A bevel pinion drives a robot's track wheel. Its gearmotor may only turn it, so the pinion needs a bearing housing of its own on the motor mount.

Distances run from the mount's face towards the gear, on the pinion's axis.
- Bearings: two of 20 x 32 x 7 mm. The pinion's shim bears on the front one at 21.5 mm; a circlip holds the rear one at 1.5 mm.
- Mount: a 44 mm recess, 7 mm deep, with the gearmotor's screw heads standing 4 mm high on its floor, and four M4 threads at ±12 and ±26.5 mm. In the 12 mm direction the mount is only 48 mm wide.
- Gear case: its end face stands at 4 mm, and is 44 mm across with two ears 10 mm wide for its screws. Its bore is 40.6 mm, and it has M3 inserts at ±28 mm on the 12 mm direction's axis.
- Loads when the brake holds: 1.0 kN on the front bearing, 0.5 kN on the rear.
- The gears run in grease.

Eight a year.

Shim and circlip fix the bearings' outer faces 20 mm apart. Two bearings take 14 mm of that, and the remaining 6 mm become a rib with a 29 mm bore, against which both outer rings are pulled. The bearing centres are then 13 mm apart.

The housing is turned from 6061 bar. The second bearing seat is cut in soft jaws, which grip the finished outside and keep the seats in line. The barrel is 40 mm across: it enters the gear case with 0.3 mm all round and leaves 4 mm of wall over the bearings.

A flange 68 mm across fills the 4 mm between mount and gear case and takes the screws of both. The gear case's screws go in from behind, before the housing is mounted; their heads, 5.7 mm across, clear the mount's sides by 1.15 mm. A spigot 2.5 mm long centres the housing in the mount's recess, and ends 0.5 mm short of the screw heads there.

CAD program (FreeCAD, mm):

```python
"""Pinion housing.

Z is the pinion's axis and points towards the gear. The origin is the apex of the gears' pitch cones; the mount's face is z = -78.
"""

import FreeCAD as App
import Part
from FreeCAD import Vector

FIT = 0.05  # play of a spigot, taken off the shaft
LEAD_IN = 0.5
CLEARANCE = {2.5: 2.9, 3: 3.4, 4: 4.5, 5: 5.5, 6: 6.6}
Z = Vector(0, 0, 1)


def grid(xs, ys):
    return [(x, y) for x in xs for y in ys]


def level(spots, z):
    return [Vector(x, y, z) for x, y in spots]


PINION_BEARING = (20, 32, 7)
PINION_BACK = 56
SHIM = (28, 20, 0.5)
BEARING_GAP = 6
HOUSING_D, HOUSING_FLANGE, HOUSING_T, HOUSING_SPIGOT = 40, 68, 4, 44
HOUSING_SCREWS, CASE_SCREWS = grid((-12, 12), (-26.5, 26.5)), grid((-28, 28), (0,))
MOUNT_X = 78


def holes(points, way, d, depth):
    """Holes into the face whose outward normal is way."""
    return [Part.makeCylinder(d / 2, depth, point, way * -1) for point in points]


def outline(profile):
    """The corners (r, z) of a turned profile; a third number is the chamfer on that corner."""
    corners = []
    for before, corner, after in zip([profile[-1], *profile], profile, [*profile[1:], profile[0]]):
        here = Vector(corner[0], 0, corner[1])
        if len(corner) == 2:
            corners.append(here)
            continue
        for other in (before, after):
            along = Vector(other[0], 0, other[1]) - here
            along.normalize()
            corners.append(here + along * corner[2])
    return corners


def turned(profile):
    corners = outline(profile)
    section = Part.Face(Part.makePolygon(corners + corners[:1]))
    return section.revolve(Vector(0, 0, 0), Z, 360)


FRONT_BEARING = -PINION_BACK - SHIM[2] - PINION_BEARING[2]  # the faces that bear on the housing's shoulder
REAR_BEARING = FRONT_BEARING - BEARING_GAP
HOUSING_FRONT = -PINION_BACK - SHIM[2]
HOUSING_FACE = HOUSING_T - MOUNT_X
HOUSING_END = -MOUNT_X - 2.5
PINION_HOUSING = [
    (14.5, FRONT_BEARING), (PINION_BEARING[1] / 2, FRONT_BEARING), (PINION_BEARING[1] / 2, HOUSING_FRONT, LEAD_IN), (HOUSING_D / 2, HOUSING_FRONT, LEAD_IN),
    (HOUSING_D / 2, HOUSING_FACE), (HOUSING_FLANGE / 2, HOUSING_FACE, LEAD_IN), (HOUSING_FLANGE / 2, -MOUNT_X, LEAD_IN), ((HOUSING_SPIGOT - FIT) / 2, -MOUNT_X),
    ((HOUSING_SPIGOT - FIT) / 2, HOUSING_END, LEAD_IN), (PINION_BEARING[1] / 2, HOUSING_END, LEAD_IN), (PINION_BEARING[1] / 2, REAR_BEARING), (14.5, REAR_BEARING)]

housing = turned(PINION_HOUSING)
housing = housing.cut(holes(level(HOUSING_SCREWS, HOUSING_FACE), Z, CLEARANCE[4], HOUSING_T))
housing = housing.cut(holes(level(CASE_SCREWS, HOUSING_FACE), Z, CLEARANCE[3], HOUSING_T))

result = housing
Part.show(result)
```
